A crawler's pumps and valves sit in a bay behind the engine. This part covers the bay from above and behind. It has to come off without unplugging or draining anything.

Positions from the centre line (x), the grille (y) and the ground (z):
- Side guards: outer faces at x = ±297, tops at z = 758, M6 threads at y = 830 and 1,040, z = 741.
- Loose side covers below end at z = 723.
- The engine cover's rear face is at y = 797.
- Leads come down into the bay within x = ±225, between y = 797 and 885.
- A fuel neck, 44 mm thick, stands up to z = 790 at x = -150, y = 1,025.
- The oil tank's face is at y = 1,096, x up to ±120; its hoses run forward into the bay below z = 700. Its top is at z = 760, with fittings up to z = 821 ahead of y = 1,370.
- Footboards start at y = 1,081, z = 490.

Splashed mud, boots. 25 a year.

Leads that drop through the top would trap a closed cover. I therefore cut a notch in its front edge, 460 mm wide and reaching back to y = 905. With the fuel cap off and the console above it unbolted and set aside, the hood tips up at the rear by at least 100 mm, which clears the neck and brings the gap in its rear wall above the tank's fittings. It then slides rearward past the leads and comes away with everything still connected.

It is one blank of 3 mm DC01, laser-cut, with three folds: two side flanges and a rear wall. The side flanges lie on the guards and end at z = 725, 2 mm above the side covers, so either comes off alone. Two M6 screws on each side hold it.

The rear wall reaches down to the footboards at z = 490 and keeps boots and mud out. A 248 mm wide gap in it, open at the bottom and up to z = 722, clears the tank's hoses. The fuel neck passes a 48 mm hole. Edges are brushed, then the hood is powder-coated.

CAD program (CadQuery, mm):

```python
"""Pump hood."""

import cadquery as cq

CLEAR = {3: 3.4, 4: 4.5, 5: 5.5, 6: 6.6, 8: 9, 10: 11, 12: 13.5, 16: 17.5}
EDGE_BREAK = 0.3  # on the cut edges of both faces
BODY_HALF = 300
PANEL_T = 3
GUARD_T = 8
GUARD_OUT = BODY_HALF - PANEL_T
GUARD_IN = GUARD_OUT - GUARD_T
HOOD_NOTCH = (-230, 230, 760, 905, 25)
BAY_Y, BAY_TOP, BAY_SEAM = (797, 1078), 768, 724
BAY_SCREWS = [(y, 741) for y in (830, 1040)]
BOARD_PATH = [(1081, 490), (1330, 490), (1660, 558), (1724, 558)]
FILLER = (-150, 1025)
TANK_HALF = 120

r = 3
side, rear, front = GUARD_OUT - r, BAY_Y[1] - PANEL_T - r, BAY_Y[0] + 2
bend_z = BAY_TOP - PANEL_T - r
bottom = BOARD_PATH[0][1]


def is_rim(edge):
    """True for the cut edges of both faces, without the round holes, the edges across the sheet and the bend lines."""
    if edge.IsClosed() or abs(edge.Length() - PANEL_T) < 1e-3:
        return False
    c = edge.Center()
    on_bend = min(abs(c.z - bend_z), abs(abs(c.x) - side), abs(c.y - rear)) < 1e-3
    return not (edge.geomType() == "LINE" and on_bend)


# top with the side flanges
part = (
    cq.Workplane("XZ", origin=(0, rear - 4, 0))
    .moveTo(0, BAY_TOP)
    .lineTo(side, BAY_TOP)
    .tangentArcPoint((r + PANEL_T, -r - PANEL_T))
    .lineTo(BODY_HALF, BAY_SEAM + 1)
    .lineTo(GUARD_OUT, BAY_SEAM + 1)
    .lineTo(GUARD_OUT, bend_z)
    .tangentArcPoint((-r, r))
    .lineTo(0, BAY_TOP - PANEL_T)
    .close()
    .extrude(rear - 4 - front)
    .mirror("YZ", union=True)
)

# rear flange
back = (
    cq.Workplane("YZ", origin=(2 - GUARD_IN, 0, 0))
    .moveTo(rear - 4, BAY_TOP)
    .lineTo(rear, BAY_TOP)
    .tangentArcPoint((r + PANEL_T, -r - PANEL_T))
    .lineTo(BAY_Y[1], bottom)
    .lineTo(BAY_Y[1] - PANEL_T, bottom)
    .lineTo(BAY_Y[1] - PANEL_T, bend_z)
    .tangentArcPoint((-r, r))
    .lineTo(rear - 4, BAY_TOP - PANEL_T)
    .close()
    .extrude(2 * (GUARD_IN - 2))
)
tank_gap = (
    cq.Workplane("XY", origin=(0, BAY_Y[1] - PANEL_T, bottom))
    .box(2 * (TANK_HALF + 4), PANEL_T, bend_z - 40 - bottom, centered=(True, False, False))
    .edges("|Y and >Z")
    .fillet(10)
)
part = part.union(back.cut(tank_gap))

screws = cq.Workplane("YZ").pushPoints(BAY_SCREWS).circle(CLEAR[6] / 2).extrude(BODY_HALF, both=True)
filler = cq.Workplane("XY", origin=(*FILLER, BAY_TOP - PANEL_T)).circle(48 / 2).extrude(PANEL_T)

# open to the front: the hood comes off past the harness
x0, x1, y0, y1, notch_r = HOOD_NOTCH
notch = (
    cq.Workplane("XY", origin=(x0, y0, BAY_TOP - PANEL_T))
    .box(x1 - x0, y1 - y0, PANEL_T, centered=False)
    .edges("|Z")
    .fillet(notch_r)
)
part = part.cut(screws).cut(filler).cut(notch)

result = part.edges().filter(is_rim).chamfer(EDGE_BREAK)
```
